Design the case of a slide-out battery cartridge; 9,600 a year. Origin: middle of the lower front edge.

It holds eight blocks, 94 wide × 65 × 151 high, 2.65 kg each, loaded from one side, which a riveted lid then closes. Everything together stays under 25 kg.

It slides between guides 109 apart. Above its front, when home, hangs a fixed 2 mm lip, lower edge at 162, with a notch 12 wide and 5 high over the centre. The cartridge must stop itself after about 200 mm of travel, before it tips, and be freed with one thumb. It must not go in upside down.

At the rear, 582 back, a plug shows a 34 × 25 face at height 100, with rivets at ±28. A fuse holder inside has rivets at −43 and 27, height 40. Battery gas leaves through wall slots 16 × 4 at −30, heights 138 and 148.

The blocks take 21.2 of the 25 kg, so the steel must be thin. I use 1.2 mm galvanised DX51D: one side wall with four 107 mm flanges, 0.25 m² or about 2.4 kg. At this number a progressive die pays for the blank; the flanges are folded afterwards. The sixth side stays open for loading.

The stop is a tongue cut from the top, 40 mm wide and bent up 4°. Its shoulders, 205 mm from the front, rise 2.6 mm above the lip's lower edge and strike it after 203 mm. The blocks' centre, 268 mm back, is then still 65 mm behind the lip. An 8 mm tail passes the notch for the thumb. Pressing its tip 4 mm takes about 10 N and bends the root to 114 MPa.

A tab at the rear top edge, 8 wide and 7 high, passes the notch but blocks an inverted cartridge. Vent slots front and rear match those in the wall.

The part in CadQuery (millimetres):

```python
"""Cartridge tray. The shoulders of a sprung tongue in its top meet the lip of the shelf above; a thumb on the tongue's tail frees them."""

import math
import cadquery as cq

LIP = 24
CORNER_GAP = 0.5  # between the flanges of a folded corner
SMALL_RIVET_HOLE = 3.3
SEAM = 1
CART_W = 107
CART_L = 582
CART_H = 158
CART_T = 1.2
GAS_SLOT, GAS_PITCH, GAS_X = (16, 4), 10, -30  # vents of the cartridges and the wall behind them
LID_RIVETS = [(42, 25), (42, 133)]
CATCH_Y = 205
CATCH_L = 95
CATCH_W = 40
CATCH_SLANT = 4
CATCH_TAIL = (8, 20)
CATCH_SLIT = 2
CART_KEY = (8, 7)
HOLDER_AT = (-8, 40)
HOLDER_HOLES = 70
PLUG_Z = 100
PLUG_HOLES = 56
WELL_PLAY = 0.2
WELL_LEAD_IN = 2.5
TUBE_X = 9
TUBE = (10.6, 19.4)


def both(size):
    return (-size, size)


def around(middle, length):
    return (middle - length / 2, middle + length / 2)


def slab(xs, ys, zs):
    size = [abs(b - a) for a, b in (xs, ys, zs)]
    return cq.Workplane("XY").box(*size, centered=False).translate((min(xs), min(ys), min(zs)))


def flange(edge, out, up, t, high, length, wings=0):
    """A square flange. edge: the middle of its outer corner; wings: how far its straight part outruns the bend at each end."""
    plane = cq.Plane(origin=edge, xDir=out, normal=cq.Vector(*out).cross(cq.Vector(*up)))
    outer, diagonal = 2 * t, math.sqrt(0.5)
    bend = (
        cq.Workplane(plane)
        .workplane(offset=-length / 2)
        .moveTo(-outer, 0)
        .threePointArc((-outer + outer * diagonal, outer - outer * diagonal), (0, outer))
        .lineTo(-t, outer)
        .threePointArc((-outer + t * diagonal, outer - t * diagonal), (-outer, t))
        .close()
        .extrude(length)
    )
    leg = (
        cq.Workplane(plane)
        .workplane(offset=-length / 2 - wings)
        .moveTo(-t / 2, (outer + high) / 2)
        .rect(t, high - outer)
        .extrude(length + 2 * wings)
    )
    return bend.union(leg)


PLUG_RIVETS = [(x, PLUG_Z) for x in around(0, PLUG_HOLES)]
WELL = [size + 2 * WELL_PLAY for size in TUBE]
GAS_VENTS = [(GAS_X, CART_H - k * GAS_PITCH) for k in (1, 2)]
HOLDER_RIVETS = [(x, HOLDER_AT[1]) for x in around(HOLDER_AT[0], HOLDER_HOLES)]
CATCH_ROOT, CATCH_TIP_Y = (CATCH_Y + CATCH_L, CART_H - CART_T / 2), CATCH_Y - CATCH_TAIL[1]

# The folded sheet
side_x, bend_r = -CART_W / 2, 2 * CART_T
web_l, web_h = CART_L - 2 * bend_r, CART_H - 2 * bend_r
tray = slab((side_x, side_x + CART_T), around(CART_L / 2, web_l), around(CART_H / 2, web_h))
for y, way in ((0, -1), (CART_L, 1)):
    tray = tray.union(flange((side_x, y, CART_H / 2), (0, way, 0), (1, 0, 0), CART_T, CART_W, web_h, bend_r))
for z, way in ((0, -1), (CART_H, 1)):
    tray = tray.union(
        flange((side_x, CART_L / 2, z), (0, 0, way), (1, 0, 0), CART_T, CART_W, web_l, CART_T - CORNER_GAP)
    )

# The sprung tongue
(root, middle), slant = CATCH_ROOT, math.radians(CATCH_SLANT)
heel, tip_z = root + 2 * CATCH_SLIT, middle + (root - CATCH_TIP_Y) * math.tan(slant)
half = CART_T / 2
tip_y, tip_h = half * math.sin(slant), half * math.cos(slant)
tight, wide = 3 * CART_T, 4 * CART_T
bend_y, bend_z = root + (tight + half) * math.tan(slant / 2), middle + tight + half


def on_bend(radius, angle):
    """The point of the tongue's bend at an angle from its flat root."""
    return (bend_y - radius * math.sin(angle), bend_z - radius * math.cos(angle))


tongue = (
    cq.Workplane("YZ")
    .workplane(offset=-CATCH_W / 2)
    .moveTo(heel, middle - half)
    .lineTo(*on_bend(wide, 0))
    .threePointArc(on_bend(wide, slant / 2), on_bend(wide, slant))
    .lineTo(CATCH_TIP_Y - tip_y, tip_z - tip_h)
    .lineTo(CATCH_TIP_Y + tip_y, tip_z + tip_h)
    .lineTo(*on_bend(tight, slant))
    .threePointArc(on_bend(tight, slant / 2), on_bend(tight, 0))
    .lineTo(heel, middle + half)
    .close()
    .extrude(CATCH_W)
)
for side in (-1, 1):
    tongue = tongue.cut(
        slab(
            (side * CATCH_TAIL[0] / 2, side * CATCH_W / 2),
            (CATCH_TIP_Y - CATCH_SLIT, CATCH_Y),
            (CART_H, CART_H + LIP),
        )
    )
tray = tray.cut(
    slab(both(CATCH_W / 2 + CATCH_SLIT), (CATCH_TIP_Y - CATCH_SLIT, heel), (CART_H - CART_T, CART_H))
).union(tongue)

tray = tray.union(
    slab(around(0, CART_KEY[0]), (CART_L - CART_T, CART_L), (CART_H, CART_H + CART_KEY[1]))
)  # upside down, it can't enter

# Holes of the front and rear
front = cq.Workplane("XZ")
rear = cq.Workplane("XZ", origin=(0, CART_L, 0))
tray = (
    tray.cut(front.pushPoints(LID_RIVETS).circle(SMALL_RIVET_HOLE / 2).extrude(-CART_L))
    .cut(rear.pushPoints(PLUG_RIVETS + HOLDER_RIVETS).circle(SMALL_RIVET_HOLE / 2).extrude(CART_T))
    .cut(
        slab(
            both(TUBE_X + WELL[0] / 2 + WELL_LEAD_IN + SEAM),
            (CART_L - CART_T, CART_L),
            around(PLUG_Z, WELL[1] + 2 * (WELL_LEAD_IN + SEAM)),
        )
    )
    .cut(front.pushPoints(GAS_VENTS).rect(*GAS_SLOT).extrude(-CART_L))
)

result = tray
```
